A rotary evaporator's lift needs a cover that travels with its carriage. Datum: column axis and the base's collar, 144 mm across, on which the cover stands when lowered.

- It rises 130 mm over a fixed tube, 134 mm across and 135 mm high, with a tongue in front, 28 mm wide and 161 mm high, and must still overlap.
- Carriage: seats the cover on a 69 mm radius at the front. M4 threads 203 and 245 mm up, at the rear and 26 mm right of the front's centre.
- Front: 25 mm axle, 26 mm right, 224 mm up; leads 142 mm up below it, in a grommet for an 8 mm hole; a fixed 13.4 mm stem, central, 17 mm up.
- Right side: 12 mm spacer, 41 mm in front, 253 mm up; 8.5 mm screw head, 25 mm in front, 224 mm up.
- Rear: 50 x 30 mm mains inlet, 159 mm up. Toothed washers under the rear M4 screws' heads earth the cover.
- Top: screw heads inside reach 507.5 mm. A cap brings a flat panel, 48 mm in front, from 428 mm up. Two 2.9 mm tapping screws hold it, 508 mm up and 30 degrees to each side of the rear's centre.
- Its weight can press on a hand.
- 1,000 yearly; ethanol wiping.

The cover is one round section with openings, so it is cut from extruded tube and milled. A bore of 138 mm seats on the carriage and clears the fixed tube by 2 mm; with a 3 mm wall the outside is flush with the collar.

Before the openings are cut, the tube weighs π x 141 x 3 x 515.5 mm³ x 2.7 g/cm³ = 1.85 kg. Steel would add 35 N to what a trapped hand bears. Powder coat stands the wiping; the toothed washers cut through it to earth the tube.

It is 515.5 mm long, 8 mm more than the screw heads inside. At full lift the lower edge is 130 mm up and overlaps the fixed tube by 5 mm.

The stem stays behind when the cover rises, so its opening is a notch, 15 mm wide and open below. It ends 24.5 mm up the cover, so at full lift the fixed tube's tongue closes it, with 6.5 mm to spare. Axle, spacer and inlet travel along and get closed openings with 1 mm all round. The panel's window, 107 mm wide, is open at the top, so the cap drops in from above. Its lower edge is an arc, where a 45 degree slope under the panel meets the round tube.

The model, in FreeCAD:

```python
"""Outer column. The origin is on the column's axis, 47 mm below the collar; x runs to the right, y to the rear, z up.

COLUMN_X and PIVOT_X are measured from the centre of the evaporator's bath; only their difference counts here.
"""

from math import cos, radians, sin, sqrt

import FreeCAD as App
import Part
from FreeCAD import Vector

COLUMN_X = -248
COLLAR_TOP = 47
HOOD_R, HOOD_WALL, COLUMN_TOP, CAP_WALL = 72, 3, 565, 2.5
HOOD_IN, HOOD_TOP = HOOD_R - HOOD_WALL, COLUMN_TOP - CAP_WALL
PANEL_Y = -48
PANEL_BOTTOM = 475
PANEL_HALF = sqrt(HOOD_R**2 - PANEL_Y**2)
STOP_Z = 64
NOTCH_W = 15
CAP_SCREW_Z, CAP_SCREW_ANGLES = 555, (60, 120)
INLET_Z = 206
INLET_WINDOW = (52, 32)
PIVOT_X = -222
PIVOT_Z = 271
AXLE_X = PIVOT_X - COLUMN_X
AXLE_D = 25
TILT_STOP_Y = -25
CLAMP_Y = -41
CLAMP_Z = 300
CLAMP_HOLE = 14
HOOD_SCREW_Z = (250, 292)
KEY_LEAD_Z = 189
KEY_LEAD_D = 8

FRONT, BACK, RIGHT = Vector(0, -1, 0), Vector(0, 1, 0), Vector(1, 0, 0)


def outline(curves):
    """A face inside a closed chain of curves."""
    return Part.Face(Part.Wire([c.toShape() for c in curves]))


def panel_window():
    """The opening in the outer column that the cap's face fills, seen from the front; it runs out above the tube."""
    half, centre = PANEL_HALF, PANEL_BOTTOM - PANEL_Y
    fillet = 7
    middle = Vector(0, 0, centre)
    top = Vector(half, 0, HOOD_TOP + 8)
    up = (top - Vector(half - 1.3, 0, centre - 80)).normalize()
    out = Vector(up.z, 0, -up.x)

    # The corner rounding touches the leaning side and the large arc from within
    reach = (top - middle).dot(out) - fillet
    corner = middle + out * reach - up * sqrt((HOOD_R - fillet)**2 - reach**2)
    away = (corner - middle).normalize()
    side = corner + out * fillet
    mid = corner + (out + away).normalize() * fillet
    low = middle + away * HOOD_R

    top_l, side_l, mid_l, low_l = [Vector(-p.x, 0, p.z) for p in (top, side, mid, low)]
    return outline([
        Part.LineSegment(top, side),
        Part.Arc(side, mid, low),
        Part.Arc(low, Vector(0, 0, centre - HOOD_R), low_l),
        Part.Arc(low_l, mid_l, side_l),
        Part.LineSegment(side_l, top_l),
        Part.LineSegment(top_l, top),
    ])


def notch():
    """The round-ended slot in the lower edge."""
    r, bottom = NOTCH_W / 2, 2 * COLLAR_TOP - STOP_Z
    a, b = Vector(-r, 0, bottom), Vector(r, 0, bottom)
    c, d = Vector(r, 0, STOP_Z), Vector(-r, 0, STOP_Z)
    return outline([
        Part.LineSegment(a, b),
        Part.LineSegment(b, c),
        Part.Arc(c, Vector(0, 0, STOP_Z + r), d),
        Part.LineSegment(d, a),
    ])


height = HOOD_TOP - COLLAR_TOP
hood = Part.makeCylinder(HOOD_R, height, Vector(0, 0, COLLAR_TOP))
hood = hood.cut(Part.makeCylinder(HOOD_IN, height + 2, Vector(0, 0, COLLAR_TOP - 1)))

# Front
depth = HOOD_R + 1
cuts = [face.extrude(FRONT * depth) for face in (panel_window(), notch())]
for z, d in ((PIVOT_Z, AXLE_D + 2), (KEY_LEAD_Z, KEY_LEAD_D), *[(z, 4.5) for z in HOOD_SCREW_Z]):
    cuts.append(Part.makeCylinder(d / 2, depth, Vector(AXLE_X, 0, z), FRONT))

# Back
width, tall = INLET_WINDOW
inlet = Part.makeBox(width, depth, tall, Vector(-width / 2, 0, INLET_Z - tall / 2))
cuts.append(inlet.makeFillet(4, [e for e in inlet.Edges if e.BoundBox.YLength > 1]))
for z in HOOD_SCREW_Z:
    cuts.append(Part.makeCylinder(2.25, depth, Vector(0, 0, z), BACK))

# Side
cuts.append(Part.makeCylinder(CLAMP_HOLE / 2, HOOD_R, Vector(0, CLAMP_Y, CLAMP_Z), RIGHT))
cuts.append(Part.makeCylinder(5, HOOD_R, Vector(0, TILT_STOP_Y, PIVOT_Z), RIGHT))

# Cap screws
for a in CAP_SCREW_ANGLES:
    outward = Vector(cos(radians(a)), sin(radians(a)), 0)
    start = outward * (HOOD_R - 5) + Vector(0, 0, CAP_SCREW_Z)
    cuts.append(Part.makeCylinder(1.7, 6, start, outward))

result = hood.cut(cuts)
Part.show(result)
```
